Six low-voltage stems, each carrying 303 A at 50 Hz, leave a flameproof transformer through its 39 mm thick steel end cover, and a magnetic ring closed round any one of them would heat up. The part fills a round opening in the cover, 320.5 mm across and widened to 330.5 mm over the outer 12 mm. From its centre, bushings stand at 0 and at 110 mm radius at 30, 90, 150, 210 and 330°, and a plug closes a seventh place at 270°; all have spigots of 44.8 mm, and the bushings' porcelain feet, 80 mm across, bear on both faces, the outer ones kept from turning by 8 mm pins 31 mm below each centre. Joints along the spigots must be at least 25 mm long, and the enclosure is tested at 10 bar; 200 a year.

The six currents sum to zero, so only the metal between and close round the stems needs to be non-magnetic. A disc of 304L does that without making the whole cover stainless. It is plasma-cut from plate and turned, then bored and drilled.

- **Stepped edge:** a 320 mm body with a 330 mm rim, 12 mm thick, drops into the cover's recess. The rim sets the depth and backs the weld, which holds 80 kN at 10 bar (π / 4 x 320² x 1 MPa).
- **Thickness:** 36 mm stays within the cover's 39 mm. A solid disc would see 1.24 x 160² / 36² = 24 MPa; three holes in line leave 185 of 320 mm, so about 42 MPa, plus the cover's own bending.
- **Seven 45 mm holes:** they leave 0.2 mm on the bushing spigots' diameter over about 35 mm of flame path. A 1 mm lead-in helps the ground porcelain enter.
- **Pin holes:** 8.2 mm wide and only 10 mm deep, so none opens a way through the wall.

CAD program (CadQuery, mm):

```python
"""Bushing plate."""

from math import cos, radians, sin
import cadquery as cq

COVER_T = 36
BOX_Z = 930
LV_HOLE, LV_PITCH = 45, 110  # tank hole 1/630, stem M20
KEY_R = 31
KEY_HOLE = 8.2
KEY_HOLE_DEPTH = 10
INSERT_D, INSERT_SPIGOT, INSERT_RIM = 330, 320, 12  # non-magnetic plate round the LV bushings, seated in a rebate
CHAMFER = 1


def polar(r, angle):
    return r * cos(radians(angle)), r * sin(radians(angle))


LV_SPOTS = [(y, BOX_Z + z) for y, z in (*(polar(LV_PITCH, angle) for angle in (150, 330, 90, 210, 30)), (0, 0))]
LV_HOLES = [*[(y, z - BOX_Z) for y, z in LV_SPOTS], (0, -LV_PITCH)]
KEY_HOLES = [(y, z - KEY_R) for y, z in LV_HOLES[:-1]]


# Austenitic steel: no magnetic ring closes round a single LV stem
result = (
    cq.Workplane("YZ")
    .circle(INSERT_SPIGOT / 2)
    .extrude(-COVER_T)
    .faces("<X")
    .edges()
    .chamfer(CHAMFER)
    .union(cq.Workplane("YZ").circle(INSERT_D / 2).extrude(-INSERT_RIM))
    .pushPoints(LV_HOLES)
    .cskHole(LV_HOLE, LV_HOLE + 2 * CHAMFER, 90)
    .pushPoints(KEY_HOLES)
    .circle(KEY_HOLE / 2)
    .cutBlind(-KEY_HOLE_DEPTH)
)
```
